A robot's jaw hangs on two arms. One is driven by a servo; the other needs a plain hinge, which this part provides. It also shows as the round boss at the corner of the mouth.

Measured inward from the arm's outer face, on the hinge axis:
- The printed arm is 7 mm thick, with a 12.3 mm bore; its end is 33 mm high and reaches 20 mm behind the axis.
- The fixed chin starts at 9 mm, with a 5.3 mm blind bore, 10.5 mm deep.
- The arm has a pilot for a 2.9 mm tapping screw, 14 mm below the axis.
- A fixed eye barrel, 122 mm across, lies above. Its axis runs fore and aft, 75 mm above the hinge axis and 49 mm outward of the arm's outer face.
- The jaw swings 12°, in time with speech or song.
- Load: up to 10 N across the hinge, when a finger is caught.
- It must come out sideways, to free the jaw.
- Outside: at most 60 mm across and 5 mm proud, to clear the eye barrel; no sharp edge.
- Ten a year.

Pin, locating stem and visible boss share one axis, so I turn them as one piece of aluminium. A separate steel pin would need a press fit and gain nothing at 10 N.

The 5 mm pin ends 18 mm in, which puts 9 mm of it in the chin and leaves 1.5 mm before the bore's floor. Its free length from the stem to the middle of that bearing is 9.3 mm: 10 N × 9.3 mm on a 5 mm pin is under 8 MPa.

The 12 mm stem is 4.2 mm long, so it centres in the 7 mm arm and stops short of the inner face. The disc is 60 mm across and covers the arm's end. It is 5 mm thick, bevelled over the last 6 mm of radius, so a sleeve slides off it. Its rim stands out past the arm, where a finger would meet edges left sharp from turning: both edges of the rim are broken by 0.5 mm, and the counterbore's mouth by 0.2 mm.

One counterbored hole, 14 mm off the axis, takes the screw. It holds the part in and also keeps it from turning in the arm, so all the motion is at the pin.

The pin must move 9 mm to leave the chin, but on the head the disc meets the eye barrel after about 5 mm. So the mouth comes off the head first, by the chin's two screws; then this part draws out sideways and frees the jaw.

The part in build123d (millimetres):

```python
"""Jaw pivot. Its pin turns in the chin. z = 0 is the arm's outer face and z points outward, so depths into the arm are negative; y points up."""

from collections import namedtuple
from build123d import *

JAW_ARM = (29, 36)
JAW_HUB_D = 60
CHIN_HALF = 17
HORN_TOP = 14.8
CUT = Mode.SUBTRACT
PITCH = {2: 0.4, 3: 0.5, 4: 0.7, 5: 0.8, 6: 1, 8: 1.25, 10: 1.5}  # ISO metric coarse
Bore = namedtuple("Bore", "at along d depth kind through pitch counter sink")
BORES, TURNED = [], []  # hole chart and lathe profiles of the piece last built


def half_section(profile, plane):
    """A closed profile (radius, height) about the plane's z; a third number is the radius of the arc that ends there."""
    with BuildSketch(Plane(plane.origin, plane.x_dir, -plane.y_dir)) as sketch:
        with BuildLine():
            for a, b in zip(profile, [*profile[1:], profile[0]]):
                RadiusArc(a[:2], b[:2], -b[2]) if len(b) == 3 else Line(a[:2], b)
        make_face()
    return sketch.sketch


def turned(profile, plane=Plane.XY, mode=Mode.ADD):
    TURNED.append(profile)
    revolve(half_section(profile, plane), Axis(plane.origin, plane.z_dir), mode=mode)


def drill(spots, along, d, depth, kind="drill", through=True, pitch=None, counter=None, sink=0):
    """Holes from the spots: "drill", "size" (never left to the laser), "ream" or "tap"; counter is a counterbore (diameter, depth), sink a countersink's diameter."""
    pitch = pitch or (PITCH[d] if kind == "tap" else 0)
    mouth = [(counter[0] / 2, 0), (counter[0] / 2, counter[1]), (d / 2, counter[1])] if counter else [(sink / 2, 0), (d / 2, (sink - d) / 2)] if sink else [(d / 2, 0)]
    core = round(d - pitch, 1) / 2
    floor = [(0, depth)] if through else [(core, depth), (core, depth + 3 * pitch), (0, depth + 3 * pitch + 0.6 * core)] if pitch else [(0, depth + 0.3 * d)]
    tool, tools = Solid.revolve(Face(Wire.make_polygon(flank([(0, 0), *mouth, (d / 2, depth), *floor], 0))), 360, Axis.Z), []
    for spot in spots:
        plane = Plane(spot, z_dir=along)
        tools.append(plane * tool)
        BORES.append(Bore(tuple(plane.origin), tuple(plane.z_dir), d, depth, kind, through, pitch, counter, sink))
    add(tools, mode=CUT)


def flank(points, y):
    return [(x, y, z) for x, z in points]


JAW_PIN = 5
HUB_SCREW, HUB_T, HUB_STEM, HUB_END = (0, -14), 5, 12, CHIN_HALF + HORN_TOP - JAW_ARM[1]


def hub_disc(*middle):
    r = JAW_HUB_D / 2
    turned([*middle, (HUB_STEM / 2 - 0.5, HUB_END), (HUB_STEM / 2, HUB_END + 0.5), (HUB_STEM / 2, 0), (r - 0.5, 0), (r, 0.5), (r, HUB_T - 2.5), (r - 0.5, HUB_T - 2 + 0.5 / 3), (r - 6, HUB_T), (0, HUB_T)])  # both edges of the rim are broken: they stand out past the arm
    drill([(*HUB_SCREW, HUB_T)], (0, 0, -1), 3.2, HUB_T, counter=(6, 2.5))
    chamfer(edges().group_by(Axis.Z)[-1].sort_by(SortBy.LENGTH)[0], 0.2)  # the counterbore's mouth


tip, r = CHIN_HALF + 1 - JAW_ARM[1], JAW_PIN / 2
with BuildPart() as part:
    hub_disc((0, tip), (r - 0.5, tip), (r, tip + 0.5), (r, HUB_END))

result = part.part
```
